- Purpose: the upper terminal of a vacuum capacitor; it also carries four posts that hold the drive's mount.
- Datum: the body's axis and flat copper end face, which makes contact between 37.5 and 57.7 mm diameter.
- Body: six M4 threads on a 48 mm circle, the first 30° from +X.
- Posts above: 8 mm hexagons with M4 threads, on a 46 mm square.
- RF strap: two M5 bolts at x = 35.5, y = ±8 mm.
- A 28 mm sleeve comes up through the centre. The plate must press on an O-ring, 33 mm inside and 36 mm outside, that lies round the sleeve below it.
- 100 A at 13.56 MHz; up to 125 °C.
- Nothing may stand proud of the lower face.
- 3,000 a year, at low cost.

This plate is screwed on, never brazed, so ordinary ETP copper will do. It is flat, so it is laser cut, then countersunk and tumbled, with no tool to pay for.

At 13.56 MHz the current runs in a skin of about 18 µm, so the screws decide the thickness. A 9 mm countersink over a 4.5 mm hole is 2.25 mm deep, and 3 mm of plate leaves a land of 0.75 mm under it.

The six body screws sink in from above and the four post screws from below, which keeps the contact face flat. The centre hole is 32 mm: it clears the sleeve by 2 mm all round and still covers the whole O-ring.

The outline is 62 mm wide around the posts. On one side it tapers at 45° to a 31 mm tab that ends at x = 41.5, so the strap's current has a broad way in and there is no narrow neck.

The part in OpenSCAD (millimetres):

```openscad
// Terminal plate.

$fn = 96;

TERMINAL_W = 62;
TERMINAL_T = 3;
TERMINAL_CORNER = 3.5;
TERMINAL_HOLE = 32;
TERMINAL_SCREWS = [48, 6, 30];  // circle, number and first angle
TAB_X = 41.5;
TAB_W = 31;
TAB_HOLE_X = 35.5;
TAB_HOLE_Y = 8;
POST_SQUARE = 46;
CLEAR_4 = 4.5;
CLEAR_5 = 5.5;
SINK_D = 9;
eps = 0.01;


module bolt_circle(d, count, start = 0) {
    for (i = [0 : count - 1])
        rotate(start + i * 360 / count) translate([d / 2, 0]) children();
}

module terminal_blank() {
    half = TERMINAL_W / 2;
    c = TERMINAL_CORNER;
    front = [[-half, c - half], [c - half, -half], [TAB_X - half + TAB_W / 2, -half], [TAB_X, -TAB_W / 2]];
    difference() {
        offset(r = 1) offset(delta = -1)
            polygon(concat(front, [for (i = [len(front) - 1 : -1 : 0]) [front[i].x, -front[i].y]]));
        circle(d = TERMINAL_HOLE);
        for (y = [-TAB_HOLE_Y, TAB_HOLE_Y])  // M5 bolts of the RF strap
            translate([TAB_HOLE_X, y]) circle(d = CLEAR_5);
    }
}

// M4 hole with a 90 degree countersink, down from z = 0
module countersunk_hole() {
    sink = (SINK_D - CLEAR_4) / 2;
    translate([0, 0, -TERMINAL_T - eps])
        cylinder(h = TERMINAL_T + 2 * eps, d = CLEAR_4);
    translate([0, 0, -sink])
        cylinder(h = sink + eps, r1 = CLEAR_4 / 2, r2 = SINK_D / 2 + eps);
}


difference() {
    linear_extrude(TERMINAL_T) terminal_blank();
    translate([0, 0, TERMINAL_T])
        bolt_circle(TERMINAL_SCREWS[0], TERMINAL_SCREWS[1], TERMINAL_SCREWS[2])
            countersunk_hole();
    for (x = [-1, 1], y = [-1, 1])
        translate([x * POST_SQUARE / 2, y * POST_SQUARE / 2, 0])
            rotate([180, 0, 0]) countersunk_hole();
}
```
